A cord pulled from the left or right swings this arm about a vertical axis to free a door operator's brake. The datum is the arm's top face on that axis. A thrust bearing of 25 x 42 mm lies on the top, and a 24.9 mm hub passes through and is fixed from below by its 35 mm collar. The cord is hooked on 70 mm forward and 28 mm down, level with its guides in the housing's sides. It normally pulls 45 N, and 250 N when someone jerks it. Fixed stops have their corners 43 mm to either side and 23 mm forward, at the arm's level, and must end the swing at 45 degrees. It works indoors in dust and is handled in assembly. The operator has one, so 2,000 a year.

The cord hooks on well below the arm, so a hard pull twists it more than it bends it. In 3 mm sheet, 28 mm wide, the twist is 250 N x 26.5 mm and the shear stress about 84 MPa. At 2 mm it would be about 190 MPa, close to yield even in S355, so I use 3 mm S355.

The stops set the width. Their corners are 48.8 mm from the axis, at 61.9 degrees from straight ahead, and to touch at 45 degrees the arm's edge must lie 48.8 x sin 16.9° = 14.2 mm from its centreline. I draw it at 14 mm, which touches at 45.2 degrees.

The arm is laser cut and bent once. A 44 mm disc backs the whole thrust bearing, and a 25 mm hole locates the hub for welding. The front turns down into a round-ended tab with a 5 mm hole for the cord. Tumbling takes off the sharp edges, and zinc plating follows the welding.

CAD program (CadQuery, mm):

```python
"""Release arm."""

import cadquery as cq

CASE_BASE = -82
CHASSIS_T = 2
CORD_AT = (-38, -155)
BRAKE_L = 37
BRAKE_BORE = 25
BRAKE_TOP = CASE_BASE - CHASSIS_T
BRAKE_BACK = BRAKE_TOP - BRAKE_L
RELEASE_H = BRAKE_BACK - CHASSIS_T  # the fixed face above the thrust bearing
ARM_THRUST = (25, 42, 4)
ARM_T, ARM_W, ARM_DISC, ARM_L, ARM_EYE = 3, 28, 44, 70, 5
ARM_TOP = RELEASE_H - ARM_THRUST[2]

t, eye = ARM_T, CORD_AT[1] - ARM_TOP

# the bent strip, drawn from the side
strip = (
    cq.Workplane("YZ")
    .moveTo(0, 0)
    .lineTo(-ARM_L + 2 * t, 0)
    .tangentArcPoint((-2 * t, -2 * t))
    .lineTo(-ARM_L, eye)
    .lineTo(-ARM_L + t, eye)
    .lineTo(-ARM_L + t, -2 * t)
    .tangentArcPoint((t, t))
    .lineTo(0, -t)
    .close()
    .extrude(ARM_W / 2, both=True)
)

disc = cq.Workplane("XY").circle(ARM_DISC / 2).extrude(-t)
bore = cq.Workplane("XY").circle(BRAKE_BORE / 2).extrude(-t)

# the tab for the cord
tab = cq.Workplane("XZ", origin=(0, -ARM_L, eye))
tab_end = tab.circle(ARM_W / 2).extrude(-t)
cord_hole = tab.circle(ARM_EYE / 2).extrude(-t)

result = strip.union(disc).union(tab_end).cut(bore).cut(cord_hole)
```
